The stationary iron of a small servo motor is a stack about 75 mm long. This is one sheet of it.
- Rotor: 39 mm across, eight poles, 3,000 rpm, so the flux alternates at 200 Hz.
- Outside: a stainless tube bored 78.00 mm. The stack must still grip it when the tube has grown 0.03 mm more.
- Twelve coils, one round each tooth, of 0.5 mm wire. A needle 1.4 mm wide lays them through the slot's mouth, where the slot's lining stands 0.35 mm in from each edge.
- Four 3 mm rods run through the stack on a 71 mm circle, 90° apart, each behind a tooth.
- End insulators locate with four 3.3 mm pegs on the same circle, behind other teeth.
- The phases must be magnetically alike.
- About 214,000 a year.

At 200 Hz, eddy losses favour thin sheet, so I take 0.35 mm M270-35A; 214 sheets make 74.9 mm. This quantity pays for a progressive die.

The outside is 78.08 mm, which leaves 0.05 mm of grip when hot. The 40 mm bore gives 0.5 mm of air round the rotor. Teeth are 5.4 mm wide with parallel flanks, so the flux density stays even along them and the coils sit square. Each slot has a flat floor 32 mm from the axis. Its mouth is 2.4 mm wide, so 1.7 mm is left between the lining's lips for the needle.

Rods and pegs need eight holes of 3.4 mm, but I pierce twelve, one behind every tooth, so that all phases see the same iron. They are closed holes, where the tooth's root adds width, and leave 1.8 mm to the rim.

The part in build123d (millimetres):

```python
"""Stator lamination."""

import math
from build123d import *

BREAK = 0.3
STATOR_D = 78
TIE_CIRCLE = 71
TIE_HOLE = 3.4
TEETH = 12
STATOR_BORE = 40
SHEET_T = 0.35
STATOR_GRIP = 0.08  # in the ground tube, which grows 0.03 more than the stack when hot; when cold, 115 MPa in the tube and 275 at the sheets' holes
TOOTH_PITCH = 360 / TEETH
TOOTH_W, SLOT_TOP, SLOT_FLOOR, SLOT_MOUTH, SLOT_R = 5.4, 21.5, 32, 2.4, 0.5  # top and floor lie along the slot


def section(corners, plane=Plane.XZ):
    """A closed outline; a third number rounds its corner."""
    with BuildSketch(plane) as sketch:
        Polygon(*[corner[:2] for corner in corners], align=None)
        for x, y, radius in [corner for corner in corners if len(corner) == 3]:
            fillet(sketch.vertices().sort_by_distance((x, y, 0))[0], radius)
    return sketch.sketch


HALF_PITCH = math.radians(TOOTH_PITCH / 2)
TOOTH_ANGLES = [(k + 0.5) * TOOTH_PITCH for k in range(TEETH)]


def both_sides(half):
    return [*half, *[(c[0], -c[1], *c[2:]) for c in half[::-1]]]


def slot_corners(inset, radius):
    """The top and floor corners on the -y side of a slot that lies along +x, inset from the iron."""
    return [(x, (TOOTH_W / 2 + inset) / math.cos(HALF_PITCH) - x * math.tan(HALF_PITCH), radius) for x in (SLOT_TOP + inset, SLOT_FLOOR - inset)]


SLOT = both_sides([(STATOR_BORE / 2 - 1, -SLOT_MOUTH / 2), (SLOT_TOP, -SLOT_MOUTH / 2, BREAK), *slot_corners(0, SLOT_R)])


def stator_face():
    slot = section(SLOT, Plane.XY)
    with BuildSketch() as face:
        Circle((STATOR_D + STATOR_GRIP) / 2)
        Circle(STATOR_BORE / 2, mode=Mode.SUBTRACT)
        with PolarLocations(0, TEETH):
            add(slot, mode=Mode.SUBTRACT)
        with PolarLocations(TIE_CIRCLE / 2, TEETH, TOOTH_ANGLES[0]):  # for tie rods and pegs: closed, and behind every tooth, so that the yoke stays whole and the phases are alike
            Circle(TIE_HOLE / 2, mode=Mode.SUBTRACT)
    return face.sketch


with BuildPart() as lamination:
    extrude(stator_face(), SHEET_T, dir=(0, 0, 1))

result = lamination.part
```
